A camera pod on a patrol robot's head needs a front rim that joins its housing, its front plate and the camera's lens. The housing is a tube 104 mm across, flattened to 90 mm wide with rounded corners; its front end is the datum, and a seat 3.04 mm deep is milled there, leaving 2.5 mm of wall outside. The front plate is 3.04 mm thick, stays 6.8 mm inside the housing's outline all round, and should lie flush. The lens, 44 mm across, sits 7 mm above the pod's axis and reaches from 1 mm ahead of the datum to 16 mm behind it. It carries about three quarters of a 320 g camera and must not rattle. One of the two pods has a wiper motor, 16 mm across, 33 mm below the axis. Rain and sun reach the rim; 120 are needed a year.

Rim, plate seat and lens holder would be three pieces if they were machined. Sintered in PA12 they are one, without a tool, which suits 120 a year. Paint protects the nylon from the sun.

The rim stands 5 mm proud of the tube and has a 4 mm round on its edge. A spigot reaches 2.74 mm into the tube's seat with 0.2 mm of play, which sealant fills. In front, a recess 3.04 mm deep with a 3 mm ledge takes the plate flush.

The spigot's back is closed by a web. It carries a short sleeve, 54 mm outside and 10 mm deep, round the lens. A groove in it holds a 2.5 mm O-ring, squeezed to 2 mm, so the lens is held without rattle and without touching the plastic. The sleeve's rear mouth is flared to lead the lens in.

An 18 mm hole lets the wiper motor through. Both pods get it, so one part fits either.

CAD program (FreeCAD, mm):

```python
"""Pod bezel. The rounded rim of a pod: its spigot is bedded in the tube, and the face lies flush in it. A web behind the face holds the seat for the camera's lens.
z = 0 is the tube's front end and z points forward; y points up, so LENS_Z and WIPER_Z are heights along y."""

import math

import FreeCAD as App
import Part
from FreeCAD import Vector

Z = Vector(0, 0, 1)
RUBBER_LEFT = 0.8
POD_R = 52
POD_W = 90
POD_PLATE = 3.04
LENS_Z = 7
LENS_D = 46
POD_SEAT_WALL = 2.5
BEZEL_W, BEZEL_L, BEZEL_EDGE_R, BEZEL_LEDGE = 6.5, 5, 4, 3
LENS_RING = 2.5
LENS_SEAT_L = 10
WIPER_Z = -33


def turned(profile):
    """Revolves a profile of (radius, z) about z."""
    points = [Vector(r, 0, z) for r, z in profile]
    return Part.Face(Part.makePolygon(points + points[:1])).revolve(Vector(0, 0, 0), Z, 360)


LENS_RING_Z = -4


def pod_outline(inset=0):
    # The corner arcs keep their centres at every inset.
    x = POD_W / 2 - 10
    y = math.sqrt((POD_R - 10) ** 2 - x ** 2)
    a = math.atan2(y, x)
    side = POD_W / 2 - inset

    def arc(cx, cy, radius, start, end):
        return Part.ArcOfCircle(Part.Circle(Vector(cx, cy, 0), Z, radius), start, end).toShape()

    return Part.Face(Part.Wire([
        Part.LineSegment(Vector(side, -y, 0), Vector(side, y, 0)).toShape(),
        arc(x, y, 10 - inset, 0, a),
        arc(0, 0, POD_R - inset, a, math.pi - a),
        arc(-x, y, 10 - inset, math.pi - a, math.pi),
        Part.LineSegment(Vector(-side, y, 0), Vector(-side, -y, 0)).toShape(),
        arc(-x, -y, 10 - inset, math.pi, math.pi + a),
        arc(0, 0, POD_R - inset, math.pi + a, 2 * math.pi - a),
        arc(x, -y, 10 - inset, 2 * math.pi - a, 2 * math.pi),
    ]))


lens = LENS_D / 2 - 1
groove, low, high = lens + RUBBER_LEFT * LENS_RING, LENS_RING_Z - 0.65 * LENS_RING, LENS_RING_Z + 0.65 * LENS_RING
bore = turned([(0, 0), (lens + 0.4, 0), (lens + 0.4, high), (groove, high), (groove, low), (lens + 0.4, low), (lens + 0.4, 3 - LENS_SEAT_L), (lens + 3, -LENS_SEAT_L), (0, -LENS_SEAT_L)])
bore.translate(Vector(0, LENS_Z, 0))

rim = pod_outline().extrude(Z * BEZEL_L)
rim = rim.makeFillet(BEZEL_EDGE_R, [e for e in rim.Edges if e.CenterOfMass.z > BEZEL_L - 0.01])
spigot = pod_outline(POD_SEAT_WALL + 0.2).extrude(Z * (0.3 - POD_PLATE))
opening = pod_outline(BEZEL_W + BEZEL_LEDGE).extrude(Z * BEZEL_L)
seat = Part.makeCylinder(lens + 5, LENS_SEAT_L, Vector(0, LENS_Z, -LENS_SEAT_L))
wiper_hole = Part.makeCylinder(18 / 2, POD_PLATE, Vector(0, WIPER_Z, -POD_PLATE))
recess = pod_outline(BEZEL_W).extrude(Z * POD_PLATE)
recess.translate(Z * (BEZEL_L - POD_PLATE))

part = rim.fuse(spigot).fuse(seat).removeSplitter()
for tool in (opening, bore, wiper_hole, recess):
    part = part.cut(tool)

result = part.removeSplitter()
Part.show(result)
```
